Silicone flows from a glue valve down to a needle through this part, at up to 6 bar. Each machine has three, so 360 a year.

The datum is the middle of a split clamp, 12 mm thick with a 23 mm bore, that grips the part. The needle tip has to stand 149 mm below it. Needle and adapter together hang 57 mm below the part and screw in with M10 x 1, 8 mm long. A nipple with the same thread screws in at the top.

Height is set by a thumb screw beside the part. Its head is 16 mm in diameter, stands 21 mm from the axis, and pushes up from 39 mm above the datum.

Silicone cures inside over a weekend. A plastic tube, 9 mm outside and 118 mm long, lines the passage between the two fittings and is thrown away. The next valve may stand only 62 mm away.

Everything here is round, so it is turned from 6061-T6 bar and anodised blue. The lower end sits at 149 - 57 = 92 mm below the clamp's middle.

At the top, a flange 41 mm across and 3 mm thick rests on the thumb screw at 39 mm. It overlaps the screw's head by 7.5 mm and still leaves 21 mm to the next flange at the closest spacing. Total length is 134 mm. Less 8 mm of fitting at each end, that leaves exactly the 118 mm of the liner.

The bore is 9 mm throughout, which is also the core of M10 x 1, so the liner slides out past the threads. It is drilled from both ends, about seven diameters from each.

The outside is 22.98 mm, so it slides in the open clamp. The wall is 6.5 mm at the threads, and 6 bar causes only about 0.9 MPa.

The model, in build123d:

```python
"""Barrel."""

from build123d import *

UP = (0, 0, 1)
DOWN = (0, 0, -1)
CUT = Mode.SUBTRACT


def seats(way, points, along=None):
    """Places for holes and screws at these points, their z pointing out of the face."""
    return [Plane(origin=p, x_dir=along, z_dir=way).location for p in points]


def sunk(places, depth):
    return [place * Pos(0, 0, -depth) for place in places]


PITCH = {3: 0.5, 4: 0.7, 5: 0.8, 6: 1, 8: 1.25, 10: 1, 12: 1.75}  # M10 is the fine thread of the glue fittings
LEAD_IN = 0.5
BARREL_D, BARREL_Z, BARREL_FLANGE, FLANGE_T, BARREL_BORE, PORT = 23, (-92, 42), 41, 3, 9, 8  # the bore takes a liner


def rod(d, z, places=(Pos(),), mode=Mode.ADD):
    with Locations(*sunk(places, -sum(z) / 2)):
        Cylinder(d / 2, abs(z[1] - z[0]), mode=mode)


def outline(points, radius=0):
    with BuildSketch() as sketch:
        Polygon(*points, align=None)
        if radius:
            fillet(sketch.vertices(), radius)
    return sketch.sketch


def turned(points, mode=Mode.ADD):
    """Revolves a profile of (radius, z) about z."""
    revolve(Plane.XZ * outline(points), Axis.Z, mode=mode)


def drill(places, d, depth):
    rod(d, (-depth, 0), places, CUT)


def tap(places, size, depth, blind=True):
    drill(places, size, depth)
    if blind:
        drill(places, round(size - PITCH[size], 1), depth + 2 * PITCH[size])


def barrel_profile():
    (low, high), r, flange = BARREL_Z, BARREL_D / 2 - 0.01, BARREL_FLANGE / 2
    return [(r - 1, low), (r, low + 1), (r, high - FLANGE_T), (flange, high - FLANGE_T), (flange, high - LEAD_IN), (flange - LEAD_IN, high)]


with BuildPart() as part:
    turned([(BARREL_BORE / 2, BARREL_Z[0]), *barrel_profile(), (BARREL_BORE / 2, BARREL_Z[1])])
    tap(seats(UP, [(0, 0, BARREL_Z[1])]) + seats(DOWN, [(0, 0, BARREL_Z[0])]), 10, PORT + 2, blind=False)

result = part.part
```
